This piece joins a geared drive to a machine frame and carries its output shaft; stations run forward from the gear case's front face. Behind, it meets that case (42 mm bore, M5 threads at (±23.6, 23.6), (-23.6, -23.6) and (25, -25), a 3 mm dowel at (15, -25)), a 38 mm carrier turning up to station 0.7, and a side bracket on M3 screws at (-27, ±7). In axes turned 45° clockwise, the frame takes M6 screws at (-22, 13.7), (22.2, 19.3) and (-23, -20.3) at station 64, and has a 33 mm bore from 94 to 109; M4 sensor screws enter at (-25.2, -10.5) and (-10.4, -25.1); inside sit a 26 × 7 seal from 8, a 24 × 1.2 circlip from 17.8 with a 3 mm ring ahead of it, 24 × 6 bearings from 22 and 92 with a 15 mm spacer turning between them, and a 28.5 mm snap-in liner from 113 to 128, and outside, at -x, a 5 mm index key from 42 to 63.8, on M2 screws at 44.5 and 50; it bears 10 N m, and 200 N at station -83, indoors, 300 a year.

Flange, ears and tube point in different directions, and a solid block would mostly become chips. At 300 a year I cast it in A356 by the lost-wax process, heat treat it to T6, then turn the seats from both ends.

The tube is 32 mm across and only a band, from station 92.5 to 110, stands up to 33 mm, so the rest passes the frame's bore freely. Behind the 7 mm ears the neck is 34 mm; 200 N gives it less than 10 MPa.

The rear bearing stops on a shoulder. The front seat is 1 mm deeper than its bearing, which can float. At the mouth a groove of 29.3 mm holds the liner's bead and leaves 1.35 mm of wall.

A 5 mm groove, milled 12 mm from the axis, splits the ear plate and seats the index key. Between the ears it is 20.5 mm deep, which would leave a 63 mm side cutter only 22 mm for its hub and arbor, and the usual arbor rings are wider; so a 4 mm end mill with 21 mm of reach cuts it, from the side. An ear covers the bracket's screws from the front, so pockets 4 mm deep in the flange's rear give a socket room round their nuts.

The model, in FreeCAD:

```python
"""Output housing.

Z runs forward from the flange's front face, so z = 0 is station 9. X and Y are the ears' axes, turned 45° clockwise from the gear case's, seen from the front.
"""

import math
import FreeCAD as App
import Part
from FreeCAD import Vector

FRAME = 60
SCREW_SQUARE = 47.14  # NEMA 23 hole pattern
LEAD_IN = 0.5
EDGE = 0.3
CLEAR = {2: 2.4, 3: 3.4, 4: 4.5, 5: 5.5, 6: 6.6}  # ISO 273 clearance holes
SLIP = 0.03
DRILL_POINT = math.tan(math.radians(20))
DOWEL_HOLE = 3.1
DOWEL_DEPTH = 5
HOUSING_DOWEL = (15, -25)  # it clocks the housing on the case
EAR_TURN = 45
FLANGE_T, FLANGE_CORNER, NOTCH_R = 9, 4, 8
SLOT_TRAVEL, SLOT_SHIFT = 8.8, 3  # the slots of one diagonal lie further out
TUBE_D, TUBE_L, NECK_D, NECK_FILLET, EAR_FILLET = 32, 120, 34, 2, 1.5
BAND_D, BAND_FROM, BAND_TO, BAND_RAMP = 33, 83.5, 101, 2
RELIEF_D, RELIEF_W = 31.4, 0.9
EAR_AT, EAR_T, EAR_HALF, EAR_TOP, EAR_BOTTOM, EAR_CUT, EAR_CORNER = 55, 7, 32.5, 25.3, -29.8, 14, 4.5
EAR_INNER, EAR_EDGE = -1.5, 0.4
EAR_HEEL = -6  # lower end of the large ear
EAR_BOLTS = [(-22, 13.7), (22.2, 19.3), (-23, -20.3)]  # M6 into the host's frame
EAR_TAPS = [(-25.2, -10.5), (-10.4, -25.1)]  # M4
GROOVE_W, GROOVE_FLOOR, GROOVE_CUTTER, GROOVE_TO = 5, 12, 63, 63
GROOVE_FROM = 33
SPIGOT_D, SPIGOT_H, RECESS_D, RECESS_AT = 42, 2.5, 39, -7.5
SHAFT_WAY_D = 16
MOUTH_D, MOUTH_AT = 28.5, 104
KEY_SCREWS_AT = (35.5, 41)
BRACKET_SCREWS = [(-27, 7), (-27, -7)]
NUT_POCKET_W, NUT_POCKET_DEPTH = 10, 4  # the small ear covers these screws, so they are tightened by their nuts, from behind
BEAD_GROOVE = (29.3, 0.7, 3.2)  # diameter, from and to above the liner's seat
OUTPUT_BEARING = (12, 24, 6, 15.8)
REAR_BEARING_AT, FRONT_BEARING_AT, BEARING_FLOAT = 13, 83, 1
DISTANCE_L = 3
BORE_CLIP = (25.2, 1.2, 1.3)
SEAL_D = 26
SEAL_AT = 6
SCREW_RADIUS = SCREW_SQUARE / math.sqrt(2)
BORE_CLIP_AT = REAR_BEARING_AT - DISTANCE_L - BORE_CLIP[1]
SPACER_AT = REAR_BEARING_AT + OUTPUT_BEARING[2]
ORIGIN, X_AXIS, Z_AXIS = Vector(0, 0, 0), Vector(1, 0, 0), Vector(0, 0, 1)


def polar(radius, degrees):
    return radius * math.cos(math.radians(degrees)), radius * math.sin(math.radians(degrees))


def turned(point, degrees):
    c, s = polar(1, degrees)
    return point[0] * c - point[1] * s, point[0] * s + point[1] * c


FLANGE_SLOTS = [(90 * k, SCREW_RADIUS + (0 if k % 2 else SLOT_SHIFT)) for k in range(4)]  # direction, outer end


def section_line(points):
    """The edges of a line through (radius, z)."""
    return Part.makePolygon([Vector(r, 0, z) for r, z in points]).Edges


def section_arc(start, end, centre):
    """A quarter circle between two points (radius, z)."""
    start, end, centre = [Vector(r, 0, z) for r, z in (start, end, centre)]
    middle = centre + (start + end - centre * 2) * (1 / math.sqrt(2))
    return Part.Arc(start, middle, end).toShape()


def half_section(points):
    """A half section through (radius, z), to be revolved about Z."""
    return Part.Face(Part.Wire(section_line(points + [points[0]])))


def drilled_hole(d, depth):
    section = half_section([(0, 0), (d / 2, 0), (d / 2, -depth), (0, -depth - d / 2 * DRILL_POINT)])
    return section.revolve(ORIGIN, Z_AXIS, 360)


def slot(centre, travel, width, direction):
    """A slot in XY about its centre; travel is the distance between its arcs' centres."""
    h, r = travel / 2, width / 2
    a, b, c, d = Vector(-h, -r, 0), Vector(h, -r, 0), Vector(h, r, 0), Vector(-h, r, 0)
    face = Part.Face(Part.Wire([
        Part.LineSegment(a, b).toShape(),
        Part.Arc(b, Vector(h + r, 0, 0), c).toShape(),
        Part.LineSegment(c, d).toShape(),
        Part.Arc(d, Vector(-h - r, 0, 0), a).toShape(),
    ]))
    face.rotate(ORIGIN, Z_AXIS, direction)
    face.translate(Vector(centre[0], centre[1], 0))
    return face


def ear_outline():
    """Both ears: one plate, split by the groove."""
    lip = GROOVE_W / 2
    points = [(EAR_INNER, EAR_HEEL), (EAR_HALF, EAR_HEEL), (EAR_HALF, EAR_TOP), (EAR_CUT - EAR_HALF, EAR_TOP), (-EAR_HALF, EAR_TOP - EAR_CUT), (-EAR_HALF, lip),
              (-GROOVE_FLOOR, lip), (-GROOVE_FLOOR, -lip), (-EAR_HALF, -lip), (-EAR_HALF, EAR_BOTTOM), (EAR_INNER, EAR_BOTTOM)]
    return Part.Face(Part.makePolygon([Vector(x, y, 0) for x, y in points + [points[0]]]))


def ear_plate(stock=0.0):
    """The ears with their broken edges; stock lies on the mounting face."""
    bottom, top = EAR_AT - EAR_T, EAR_AT + stock
    plate = ear_outline().translated(Vector(0, 0, bottom)).extrude(Vector(0, 0, EAR_T + stock))
    corners = [e for e in plate.Edges if e.BoundBox.ZLength > 1
               and (abs(e.CenterOfMass.x) > EAR_HALF - 1 or e.CenterOfMass.y < EAR_BOTTOM + 1)]
    plate = plate.makeFillet(EAR_CORNER, corners)
    plate = plate.makeChamfer(EAR_EDGE + stock, [e for e in plate.Edges if abs(e.CenterOfMass.z - top) < 0.01])
    return plate.makeChamfer(EAR_EDGE, [e for e in plate.Edges if abs(e.CenterOfMass.z - bottom) < 0.01])


def nut_pocket(screw):
    """Room for a socket round a bracket screw's nut, open to the flange's edge."""
    return slot(turned((screw[0] - NUT_POCKET_W / 4, screw[1]), EAR_TURN), NUT_POCKET_W / 2, NUT_POCKET_W, EAR_TURN)


def countersink(d, x, y, z):
    """The lead-in of a hole that runs down from z."""
    return Part.makeCone(d / 2, d / 2 + EDGE, EDGE, Vector(x, y, z - EDGE))


tube, neck, band, seat = TUBE_D / 2, NECK_D / 2, BAND_D / 2, OUTPUT_BEARING[1] / 2
spigot, rear, ear_back = (SPIGOT_D - SLIP) / 2, -FLANGE_T - SPIGOT_H, EAR_AT - EAR_T
clip_from, clip_to, front_seat = BORE_CLIP_AT + BORE_CLIP[1] - BORE_CLIP[2], BORE_CLIP_AT + BORE_CLIP[1], FRONT_BEARING_AT - BEARING_FLOAT
mouth, bead, bead_from, bead_to = MOUTH_D / 2, BEAD_GROOVE[0] / 2, MOUTH_AT + BEAD_GROOVE[1], MOUTH_AT + BEAD_GROOVE[2]

flange = Part.makeBox(FRAME, FRAME, FLANGE_T, Vector(-FRAME / 2, -FRAME / 2, -FLANGE_T))
flange = flange.makeFillet(FLANGE_CORNER, [e for e in flange.Edges if e.BoundBox.ZLength > 1])
flange = flange.makeFillet(LEAD_IN, [e for e in flange.Edges if e.CenterOfMass.z > -0.01])
flange.rotate(ORIGIN, Z_AXIS, EAR_TURN)

# spigot, neck, tube and locating band
profile = section_line([
    (neck + NECK_FILLET, 0), (spigot, -FLANGE_T), (spigot, rear + EDGE), (spigot - EDGE, rear), (0, rear), (0, TUBE_L), (tube - EDGE, TUBE_L), (tube, TUBE_L - EDGE),
    (tube, BAND_TO + RELIEF_W), (RELIEF_D / 2, BAND_TO + RELIEF_W), (RELIEF_D / 2, BAND_TO), (band - EDGE, BAND_TO), (band, BAND_TO - EDGE),
    (band, BAND_FROM), (tube, BAND_FROM - BAND_RAMP), (tube, EAR_AT + EAR_FILLET)])
profile.append(section_arc((tube, EAR_AT + EAR_FILLET), (tube + EAR_FILLET, EAR_AT), (tube + EAR_FILLET, EAR_AT + EAR_FILLET)))
profile += section_line([(tube + EAR_FILLET, EAR_AT), (neck + EAR_FILLET, ear_back)])
profile.append(section_arc((neck + EAR_FILLET, ear_back), (neck, ear_back - EAR_FILLET), (neck + EAR_FILLET, ear_back - EAR_FILLET)))
profile += section_line([(neck, ear_back - EAR_FILLET), (neck, NECK_FILLET)])
profile.append(section_arc((neck, NECK_FILLET), (neck + NECK_FILLET, 0), (neck + NECK_FILLET, NECK_FILLET)))
body = Part.Face(Part.Wire(profile)).revolve(ORIGIN, Z_AXIS, 360)
housing = body.fuse(flange).fuse(ear_plate()).removeSplitter()

bore = half_section([  # seats of seal, circlip, bearings and liner
    (0, rear), (RECESS_D / 2, rear), (RECESS_D / 2, RECESS_AT), (SEAL_D / 2 + LEAD_IN, RECESS_AT), (SEAL_D / 2, RECESS_AT + 3 * LEAD_IN), (SEAL_D / 2, SEAL_AT),
    (seat + EDGE, SEAL_AT), (seat, SEAL_AT + EDGE), (seat, clip_from), (BORE_CLIP[0] / 2, clip_from), (BORE_CLIP[0] / 2, clip_to), (seat, clip_to),
    (seat, SPACER_AT), (SHAFT_WAY_D / 2 + 2, SPACER_AT), (SHAFT_WAY_D / 2, SPACER_AT + 2), (SHAFT_WAY_D / 2, front_seat), (seat, front_seat),
    (seat, MOUTH_AT - LEAD_IN), (seat + LEAD_IN, MOUTH_AT), (mouth, MOUTH_AT), (mouth, bead_from), (bead, bead_from), (bead, bead_to), (mouth, bead_to),
    (mouth, TUBE_L - EDGE), (mouth + EDGE, TUBE_L), (0, TUBE_L)])
housing = housing.cut(bore.revolve(ORIGIN, Z_AXIS, 360))

# the groove; each end rises on the radius of a 63 mm circle
groove = slot((-GROOVE_FLOOR - GROOVE_CUTTER / 2, (GROOVE_FROM + GROOVE_TO) / 2), GROOVE_TO - GROOVE_FROM, GROOVE_CUTTER, 90)
groove = groove.translated(Vector(0, 0, -GROOVE_W / 2)).extrude(Vector(0, 0, GROOVE_W))
groove.rotate(ORIGIN, X_AXIS, 90)
housing = housing.cut(groove)

# screw slots, notch and the bracket's holes
for direction, reach in FLANGE_SLOTS:
    screw_slot = slot(polar(reach - SLOT_TRAVEL / 2, direction), SLOT_TRAVEL, CLEAR[5], direction)
    housing = housing.cut(screw_slot.extrude(Vector(0, 0, -FLANGE_T)))
x, y = polar(FRAME / 2, EAR_TURN)
housing = housing.cut(Part.makeCylinder(NOTCH_R, FLANGE_T, Vector(x, y, -FLANGE_T)))
housing = housing.cut(countersink(2 * NOTCH_R, x, y, 0))
for screw in BRACKET_SCREWS:
    x, y = turned(screw, EAR_TURN)
    housing = housing.cut(Part.makeCylinder(CLEAR[3] / 2, FLANGE_T, Vector(x, y, -FLANGE_T)))
    pocket = nut_pocket(screw).translated(Vector(0, 0, -FLANGE_T))
    housing = housing.cut(pocket.extrude(Vector(0, 0, NUT_POCKET_DEPTH)))

for places, d in ((EAR_BOLTS, CLEAR[6]), (EAR_TAPS, 4)):
    for x, y in places:
        housing = housing.cut(Part.makeCylinder(d / 2, EAR_T, Vector(x, y, ear_back)))
        housing = housing.cut(countersink(d, x, y, EAR_AT))

for z in KEY_SCREWS_AT:  # threads of the index key
    housing = housing.cut(Part.makeCylinder(2 / 2, GROOVE_FLOOR, Vector(0, 0, z), Vector(-1, 0, 0)))

dowel_hole = drilled_hole(DOWEL_HOLE, DOWEL_DEPTH)
dowel_hole.rotate(ORIGIN, X_AXIS, 180)
dowel_hole.translate(Vector(*turned(HOUSING_DOWEL, EAR_TURN), -FLANGE_T))
housing = housing.cut(dowel_hole)

result = housing.removeSplitter()
Part.show(result)
```
